A stack of solenoid iron stands in an aluminium housing, and this part holds it down. Each time the valve opens, the armature's landing tries to lift the stack with an estimated 3.8 kN. The stack must stay clamped through 500,000 cycles.

Heights are from the top of the stack's flange, which is 31.9 across:
- The housing has an M33 x 0.75 internal thread from -0.5 to 5.
- A round iron hub, 28 across, rises through the middle to 5.
- A plastic base lies across hub and housing at 5, and must not rest on this part.
- The stack stands on a shoulder in the housing at -53. Over that length the housing, of cast A380, averages about 240 mm² in section and the iron about 190. At the thread the housing is 35.5 across outside.

Tightening is from the open end with 30 N m and locking compound, past the hub. The part also carries protective earth from the iron to the housing, so its contact faces must conduct. A spring pin between iron and housing shares this task. The part works indoors at 5 to 45 °C, beside a coil that warms it, and may be baked at 60 °C. Plan for 2,000 a year.

At 30 N m an M33 ring gives about 30 / (0.2 x 0.033) = 4.5 kN. Cold, that exceeds the 3.8 kN blow; warm aluminium eases it. Per kelvin the housing outgrows the iron by 53 x (22 - 12) / 1,000,000 = 0.00053 mm. Housing and iron together give 53 / (240 x 71) + 53 / (190 x 205) = 0.0045 mm per kN, so each kelvin takes about 0.12 kN.

Tightened cold, the ring would therefore miss its main need: 6 K of warming would bring the clamp below the blow, and 38 K would leave none. So I have it tightened with housing and iron at 70 °C, which allows 25 K for the coil in a 45 °C room. The clamp is then 4.5 kN at 70 °C and 4.5 + 65 x 0.12 = 12.3 kN at 5 °C. That puts 12,300 / 134 = 92 MPa of tension in the housing's wall at the thread. The thread also pulls 0.9 inside the middle of this wall, which is 1.25 thick. With half of that moment taken below the thread, bending adds 92 x 3 x 0.9 / 1.25 = 199 MPa, and A380 yields at about 160 MPa.

A wall that yields cold loses clamp warm, so I have asked the housing's designer for 37.5 across outside from -6 to 5. The wall at the thread, 2.25 thick, then takes 12,300 / 249 = 49 MPa of tension and 49 x 3 x 1.4 / 2.25 = 91 MPa of bending, 140 MPa in all. The casting tapers to 36.6 across at its open end, so it must be cast about 1 wider there. The label's band, turned to 35.5, moves down to between -24 and -6, which keeps the housing's average section near 240 mm². The cap round the housing still clears it by 0.6. The ring stays as it is, but it mustn't be tightened hot in a housing without this thicker wall.

I turn the ring from C360 brass tube. This brass cuts a clean fine thread, and left bare it conducts the earth current.

- **Thickness:** 4.5, which keeps the ring 0.5 below the plastic base.
- **Bore:** 28.5, for 0.25 of clearance round the hub. The ring bears on the flange outside it.
- **Thread:** a 0.6 chamfer helps it start and leaves 3.9 of threaded length. With half of that taken as metal in shear, the stress at 5 °C is 12,300 / (π x 33 x 3.9 x 0.5) = 61 MPa.
- **Notches:** two, 3 wide and 2 deep, across the top face. A peg spanner reaches them past the hub, and 2.5 of brass remains beneath.

The notches are weakest in the ring. A warm cycling test must check them, that the housing stays below 70 °C and that the iron stays clamped. A second one at 5 °C, where the ring carries 12.3 kN, must check the notches again and the housing's wall at the thread.

The part in CadQuery (millimetres):

```python
"""Retaining ring, tightened with housing and iron at 70 °C so that it still clamps them warm."""

import cadquery as cq

BLOCK = 38
LOCK_D = 33
LOCK_BORE, LOCK_T, NOTCH_W, NOTCH_H = 28.5, 4.5, 3, 2  # retaining ring
EDGE = 0.3

result = (
    cq.Workplane("XY")
    .circle(LOCK_D / 2)
    .circle(LOCK_BORE / 2)
    .extrude(LOCK_T)
    .faces("<Z")
    .edges(cq.selectors.RadiusNthSelector(-1))
    .chamfer(2 * EDGE)
    .faces(">Z")
    .workplane(origin=(0, 0, LOCK_T))
    .rect(BLOCK, NOTCH_W)  # for a peg spanner
    .cutBlind(-NOTCH_H)
)
```
